A 125 A breaker and 240 V terminals sit in a moulded box under a standby generator's lid, and need an earthed cover that leaves only the breaker's toggle within reach and comes off only with a tool. With x from the edge of the neighbouring control panel, y from the box's outer face and z from its rim, the end wall leans from x = 164 to 167, a partition at y = 180 forms the back only up to z = -61, two bosses behind the outer face have 5 mm pilots that open in it at x = 59 and 141, z = -9, and the breaker's 44 × 40 mm nose is centred on x = 39, y = 109, with its top at z = 5 and its shoulders at up to z = 1.6. We need 20,000 a year for damp air at -20 to 40 °C, no higher than 10 mm above the rim, where the closed lid needs its room.

Only the toggle may stay within reach, so this is a folded lid with one window. I blank it from 1.5 mm DC01 steel, which takes a welded earth stud, and powder coat it.

The window is 46 × 42 mm, about 1 mm clear of the breaker's nose all round, which is too narrow for a finger. The top's outer face lies 4 mm above the rim, so its underside passes the breaker's shoulders by about 1 mm.

The front skirt is 22 mm deep and has two 7 mm holes over the bosses. The back skirt is 63 mm deep, since the box has no wall above the partition; it ends 2 mm above the partition's edge. A 20 mm lip closes the end and clears the leaning wall by 0.4 mm at its widest. The lip stops 3 mm short of each skirt's outer face, so that the bends don't run into each other.

CAD program (FreeCAD, mm):

```python
"""Wiring cover, in the generator's coordinates: the brief's zero for x, y and z lies at (104, -552, 760)."""

import math
import FreeCAD as App
import Part
from FreeCAD import Vector

SHEET_T = 1.5
FRAME_TOP = 699
PARTITION_Y = -372
CLEAR = 7
BULK_T = 3
BULK_DRAFT = 1
CHANNEL_Y = -552
BOX_REAR_X, BOX_TOP, BOX_FLOOR_Z = 268, 764, 696
PANEL_END_X = 104
COVER_SCREWS = [(163, 751), (245, 751)]
BOX_FLOOR = App.Placement(Vector(0, CHANNEL_Y, BOX_FLOOR_Z + BULK_T), App.Rotation(Vector(1, 0, 0), -BULK_DRAFT))  # the wiring box's drafted floor
LOAD_BLOCK = BOX_FLOOR * App.Placement(Vector(143, 126, 0), App.Rotation())
LOAD_BLOCK_H = 12
BREAKER_Y = -18
BREAKER_SIZE = (84, 52, 52)
BREAKER_NOSE = (44, 40)
BREAKER = LOAD_BLOCK * App.Placement(Vector(0, BREAKER_Y, LOAD_BLOCK_H), App.Rotation())
BREAKER_PIVOT = BREAKER.multVec(Vector(0, 0, BREAKER_SIZE[2] - 10))


def outline(points, radii):
    """A face with lines through the points, and an arc of each radius in its corner."""
    edges, stops = [], []
    for k, (here, radius) in enumerate(zip(points, radii)):
        if not radius:
            stops.append((here,))
            continue
        back = (points[k - 1] - here).normalize()
        on = (points[(k + 1) % len(points)] - here).normalize()
        half = back.getAngle(on) / 2
        reach = radius / math.tan(half)
        middle = here + (back + on).normalize() * (radius / math.sin(half) - radius)
        stops.append((here + back * reach, middle, here + on * reach))
    for k, stop in enumerate(stops):
        if len(stop) == 3:
            edges.append(Part.Arc(*stop).toShape())
        following = stops[(k + 1) % len(stops)][0]
        if (following - stop[-1]).Length > 1e-6:
            edges.append(Part.LineSegment(stop[-1], following).toShape())
    return Part.Face(Part.Wire(edges))


def box_skirts(start, end, depth, back_depth, top):
    """The cover's top with its two skirts, over the box's outer face and down its open back."""
    face, back = CHANNEL_Y - SHEET_T, PARTITION_Y - 1
    section = [(back, top - back_depth), (back, top), (face, top), (face, top - depth),
               (face + SHEET_T, top - depth), (face + SHEET_T, top - SHEET_T),
               (back - SHEET_T, top - SHEET_T), (back - SHEET_T, top - back_depth)]
    radii = [0, 2 * SHEET_T, 2 * SHEET_T, 0, 0, SHEET_T, SHEET_T, 0]
    return outline([Vector(start, y, z) for y, z in section], radii).extrude(Vector(end - start, 0, 0))


end_x, bend = BOX_REAR_X + 5, 2 * SHEET_T
part = box_skirts(PANEL_END_X + 1, BOX_REAR_X - 6, 22, BOX_TOP - FRAME_TOP - 2, BOX_TOP)

# The end flange, between the bends of the skirts
flange_y0, flange_y1 = CHANNEL_Y - SHEET_T + bend, PARTITION_Y - 1 - bend
section = [(end_x, BOX_TOP - 20), (end_x, BOX_TOP), (BOX_REAR_X - 10, BOX_TOP),
           (BOX_REAR_X - 10, BOX_TOP - SHEET_T), (end_x - SHEET_T, BOX_TOP - SHEET_T), (end_x - SHEET_T, BOX_TOP - 20)]
flange = outline([Vector(x, flange_y0, z) for x, z in section], [0, bend, 0, 0, SHEET_T, 0])
part = part.fuse(flange.extrude(Vector(0, flange_y1 - flange_y0, 0))).removeSplitter()

# Screw holes
for x, z in COVER_SCREWS:
    part = part.cut(Part.makeCylinder(CLEAR / 2, 4, Vector(x, CHANNEL_Y - 3, z), Vector(0, 1, 0)))

# Opening for the breaker's nose, 1 mm clear all round
u, v = BREAKER_NOSE[0] / 2 + 1, BREAKER_NOSE[1] / 2 + 1
corners = [Vector(BREAKER_PIVOT.x + a * u, BREAKER_PIVOT.y + b * v, BOX_TOP - 2) for a, b in ((-1, -1), (1, -1), (1, 1), (-1, 1))]
part = part.cut(outline(corners, [2] * 4).extrude(Vector(0, 0, 3)))

# Round the free corners at the lower ends of the skirts and the flange
free = [e for e in part.Edges if abs(e.Length - SHEET_T) < 1e-4 and e.CenterOfMass.z < BOX_TOP - 19]
part = part.makeFillet(2, free)

result = part
Part.show(result)
```
